Both ends of a robot's balancing cylinder need an eye, so that is 600 a year. The rear one swings about 12° on its pin and the front one about 165°, and each passes on a pull of up to 85 kN, many times a shift.

The bearing is a sealed double-row roller bearing, 40 by 68 by 38, greased through its outer ring. Take its centre as datum. The clamping parts on the pin have noses of Ø48 against the inner ring, then step up to Ø60 at 23 mm each side of the middle; the eye must not touch them.

Each end of the cylinder has a stud, M33×2, that reaches 34 mm into the eye; a shoulder or a lock ring round it comes to rest 84 mm from the pin's centre. A fitter greases the bearing from above, square to the pull. The air carries oil mist and scale.

A ring with a stout neck is a natural casting, and at 600 a year sand casting in ductile iron saves most of the milling. Only the faces, seat and threads are machined.

The ring's outside radius is 54, which leaves 20 mm round the bearing. The grease hole lies in one of the two loaded sides, so the section is about 20 × (40 + 34) = 1480 mm², and 85 kN gives just under 60 MPa on average.

The eye is 44 wide, 1 mm clear of the clamping parts on each side. The bearing is pressed in from one side against a shoulder of 3 mm with an opening of Ø60, which the noses pass.

The neck is 64 by 54 round the M33 thread. Its face is milled at 84, and the thread is 37 deep, so the stud never bottoms. A small boss on top takes an M6 grease nipple.

The part in CadQuery (millimetres):

```python
"""Eye. The bearing's centre is the origin and the pin lies along z; the neck points to +x, and +y is the top once it is fitted."""

import math
import cadquery as cq

STOCK = 3  # machining stock on castings
DRAFT = 2
LEAD_IN = 0.6
FINE_PITCH = 2

EYE_BEARING = (40, 68, 38)  # sealed, with two rows of rollers and a groove for grease
EYE_PRESS = 0.04  # its seat is P7
EYE_R, EYE_WIDTH, EYE_NECK, EYE_REACH, STUD, STUD_LENGTH = 54, 44, (64, 54), 84, 33, 34
NIPPLE_SEAT = EYE_R + 1
NIPPLE_M = 6


def eye_outline():
    """The eye and its neck, joined by tangents to the ring and rounded where they meet the neck."""
    half, end = EYE_NECK[0] / 2, EYE_REACH + STOCK
    corner, r = 58, 20
    lean = math.asin(EYE_R / math.hypot(corner, half)) - math.atan2(half, corner)
    back = r * math.tan(lean / 2)
    touch = (EYE_R * math.sin(lean), EYE_R * math.cos(lean))
    bend = (corner - back * math.cos(lean), half + back * math.sin(lean))
    return (
        cq.Workplane("XY")
        .moveTo(touch[0], -touch[1])
        .lineTo(bend[0], -bend[1])
        .tangentArcPoint((corner + back, -half), relative=False)
        .lineTo(end, -half)
        .lineTo(end, half)
        .lineTo(corner + back, half)
        .tangentArcPoint(bend, relative=False)
        .lineTo(*touch)
        .threePointArc((-EYE_R, 0), (touch[0], -touch[1]))
        .close()
    )


def block(u0, u1, v0, v1):
    return cq.Workplane("XY").moveTo((u0 + u1) / 2, (v0 + v1) / 2).rect(u1 - u0, v1 - v0)


# casting
ring = eye_outline().extrude(EYE_WIDTH / 2 - 2, both=True, taper=DRAFT)
neck = block(EYE_R - 7, EYE_REACH + STOCK, -EYE_NECK[0] / 2, EYE_NECK[0] / 2).extrude(EYE_NECK[1] / 2, both=True, taper=DRAFT)
boss = cq.Workplane("XY").circle(EYE_R - 11).extrude(EYE_WIDTH / 2, both=True, taper=DRAFT)
nipple_boss = block(-8, 8, EYE_R - 6, NIPPLE_SEAT).extrude(8, both=True, taper=1)

# bearing seat and shoulder
face = EYE_WIDTH / 2
seat_r = (EYE_BEARING[1] - EYE_PRESS) / 2
shoulder_r = (EYE_BEARING[1] - 8) / 2
floor = -EYE_BEARING[2] / 2
bore = (
    cq.Workplane("XZ")
    .polyline([
        (0, -face),
        (shoulder_r + LEAD_IN, -face),
        (shoulder_r, -face + LEAD_IN),
        (shoulder_r, floor),
        (seat_r, floor),
        (seat_r, face - LEAD_IN),
        (seat_r + LEAD_IN, face),
        (0, face),
    ])
    .close()
    .revolve(360, (0, 0, 0), (0, 1, 0))
)

# grease nipple
nipple_hole = (
    cq.Workplane("XZ", origin=(0, EYE_BEARING[1] / 2 - 1, 0))
    .circle(NIPPLE_M / 2)
    .extrude(-(NIPPLE_SEAT + STOCK - EYE_BEARING[1] / 2 + 1))
)

# neck
neck_end = cq.Workplane("YZ", origin=(EYE_REACH, 0, 0))
neck_facing = neck_end.rect(EYE_NECK[0] + 14, EYE_NECK[1] + 16).extrude(STOCK + 2)

# thread
thread_depth = STUD_LENGTH + 3
thread = (
    cq.Workplane("YZ", origin=(EYE_REACH, 0, 0))
    .circle(STUD / 2)
    .extrude(-thread_depth)
    .union(
        cq.Workplane("YZ", origin=(EYE_REACH, 0, 0))
        .circle((STUD - FINE_PITCH) / 2)
        .extrude(-(thread_depth + 3 * FINE_PITCH))
    )
)

result = (
    ring.union(neck)
    .union(boss)
    .union(nipple_boss)
    .cut(bore)
    .cut(nipple_hole)
    .cut(neck_facing)
    .cut(thread)
)
```
